A drone's battery is held by a textile strap, 15 mm wide and 1.5 mm thick. I need the part at its end that the free end passes through before it folds back on itself.

Take the middle of the bar that the strap is sewn round as datum. The sewn eye has an inside radius of 1.65 mm. The free end carries a second layer, so 2.5 mm of tape has to thread through above the eye, by hand and with cold fingers. The pull between the sewn end and the folded end is 35 N. The part lies near the battery's wrapping and must not cut it or the strap. It gets wet. One per craft, 1,500 craft a year.

Wet use and smooth edges point to round stainless wire, bent into a ring and polished. It needs no press tool, and a round bar can't cut the tape.

The ring measures 19.4 x 10 mm on the wire's middle line, with 4 mm corners. In 1.8 mm wire that leaves 17.6 x 8.2 mm inside: 2.6 mm more than the strap's width. The corners begin inside the strap's edges and lift them by about 0.6 mm, which the soft tape takes up. Above the eye's 1.5 mm of tape about 6.7 mm is free for the 2.5 mm end.

The wire's ends meet in the sewn bar with a 0.5 mm gap, so the eye covers them and no weld is needed. But if the ends were left cut square, their sharp rims would chafe the eye from inside. Both rims therefore have a 0.3 mm radius; this is done before bending, as the gap leaves no room for a tool afterwards. An open ring has to carry the load round its sides. Half the pull, 17.5 N, acts 5.8 mm from each side leg, which gives 102 N mm and about 180 MPa in straight 1.8 mm wire. On the inside of the 4 mm bends the curvature raises that to about 214 MPa, and the direct pull of 7 MPa brings it to about 220 MPa. Annealed 304 yields at around 215 MPa, which leaves no margin. The ring is therefore bent from hard-drawn wire, which yields well above that, and so keeps its shape.

The part in CadQuery (millimetres):

```python
"""Buckle. Wire ring in the xz plane; its ends meet in the lower bar, on z = 0, inside the strap's eye."""

import cadquery as cq

BUCKLE_L, BUCKLE_H, BUCKLE_R, BUCKLE_WIRE, BUCKLE_GAP = 19.4, 10, 4, 1.8, 0.5  # hard-drawn stainless wire, polished
BUCKLE_END_R = 0.3  # on the rims of the wire's ends, before bending

x = BUCKLE_L / 2
path = (
    cq.Workplane("XZ")
    .moveTo(BUCKLE_GAP / 2, 0)
    .lineTo(x - BUCKLE_R, 0)
    .tangentArcPoint((x, BUCKLE_R), relative=False)
    .lineTo(x, BUCKLE_H - BUCKLE_R)
    .tangentArcPoint((x - BUCKLE_R, BUCKLE_H), relative=False)
    .lineTo(-x + BUCKLE_R, BUCKLE_H)
    .tangentArcPoint((-x, BUCKLE_H - BUCKLE_R), relative=False)
    .lineTo(-x, BUCKLE_R)
    .tangentArcPoint((-x + BUCKLE_R, 0), relative=False)
    .lineTo(-BUCKLE_GAP / 2, 0)
    .wire()
)
buckle = (
    cq.Workplane("YZ", origin=(BUCKLE_GAP / 2, 0, 0))
    .circle(BUCKLE_WIRE / 2)
    .sweep(path)
    # The ends lie against the tape inside the eye
    .faces("%PLANE")
    .edges()
    .fillet(BUCKLE_END_R)
)

result = buckle
```
